In an optical transceiver, this part couples a laser or photodiode can to an LC fibre at 850 nm. Each module has two, so 400,000 a year.
- Datum: y back from the module's port face, on the fibre's axis.
- Ferrule: 1.249 in diameter, stopping at y 14.0 under its plug's spring. It enters from the front, and the front end must fit inside the plug (IEC 61754-20).
- Bulkhead: y 12.8 to 15.5, with a 3.4 hole. Its rear face is a seat that stops the part from moving forward.
- A clamp presses on the rear end at y 19.9 and takes the plug's push.
- Can: cap 3.1 in diameter and 1.9 long, header 3.8, seated at y 19.9. It is moved up to 0.1 each way while powered, then bonded.
- The twin's axis is 6.25 away; a side wall is 2.75 from the axis.
- 0 to 70 °C.

If bore, ferrule stop and lens are one moulding, only the can is left to align. PPSU passes 850 nm, keeps its size when warm and moulds precisely; its amber tint doesn't matter here.

The bore is 1.255, so the ferrule has 0.006 of play. It stops on a ring round a 0.5 light hole, whose floor lies 0.2 further back, so the fibre's end touches nothing. The lens is a paraboloid, 1.25 across, in the floor of the can's socket.

The socket is 3.3 wide for the 0.1 of alignment. With an outside of 5.3 its wall is 1.0, and there is still 0.95 to the twin. A 3.3 neck passes through the bulkhead, and the shoulder behind it sits on the seat.

The 2.95 snout has a wall of 0.85. PPSU fills that readily over the 4 mm from the ferrule stop to the front end, so the snout is moulded to size.

The part in CadQuery (millimetres):

```python
"""Lens barrel. Ferrule bore, stop and lens in one moulding; the lens images the can's chip on the fibre's end."""

from math import radians, tan
import cadquery as cq

SLIDE_DRAFT = 0.5
CATCH_Y = 4.1
PORT_END = CATCH_Y + 8.7
FERRULE_Y = CATCH_Y + 9.9
BULKHEAD_Y = 15.5
SNOUT_Y, SNOUT_D, NECK_D, NECK_LEAD = 10, 2.95, 3.3, 0.3
FERRULE_BORE, LEAD_IN, LIGHT_HOLE, FIBRE_GAP = 1.255, 0.1, 0.5, 0.2
BARREL_D, BARREL_END, SOCKET_Y = 5.3, 19.9, 17
LENS_R, LENS_SAG = 0.65, 0.3  # a paraboloid; its focus lies 1.05 behind the can's face
ALIGN = 0.1  # each way, to centre the can before it is bonded
CAP_D = 3.1

bore_r, socket_r, floor_y = FERRULE_BORE / 2, CAP_D / 2 + ALIGN, FERRULE_Y + FIBRE_GAP
shoulder_r = BARREL_D / 2 - (BARREL_END - BULKHEAD_Y) * tan(radians(SLIDE_DRAFT))
lens_rim = (2 * LENS_R * LENS_SAG) ** 0.5

barrel = (
    cq.Workplane("XY")
    .polyline([
        (0, floor_y), (LIGHT_HOLE / 2, floor_y), (LIGHT_HOLE / 2, FERRULE_Y), (bore_r, FERRULE_Y),
        (bore_r, SNOUT_Y + LEAD_IN), (bore_r + LEAD_IN, SNOUT_Y), (SNOUT_D / 2, SNOUT_Y), (SNOUT_D / 2, PORT_END),
        (NECK_D / 2, PORT_END + NECK_LEAD), (NECK_D / 2, BULKHEAD_Y), (shoulder_r, BULKHEAD_Y), (BARREL_D / 2, BARREL_END),
        (socket_r, BARREL_END), (socket_r, SOCKET_Y), (lens_rim, SOCKET_Y),
    ])
    .bezier([(lens_rim, SOCKET_Y), (lens_rim / 2, SOCKET_Y + LENS_SAG), (0, SOCKET_Y + LENS_SAG)])
    .close()
    .revolve(360, (0, 0, 0), (0, 1, 0))
)

result = barrel
```
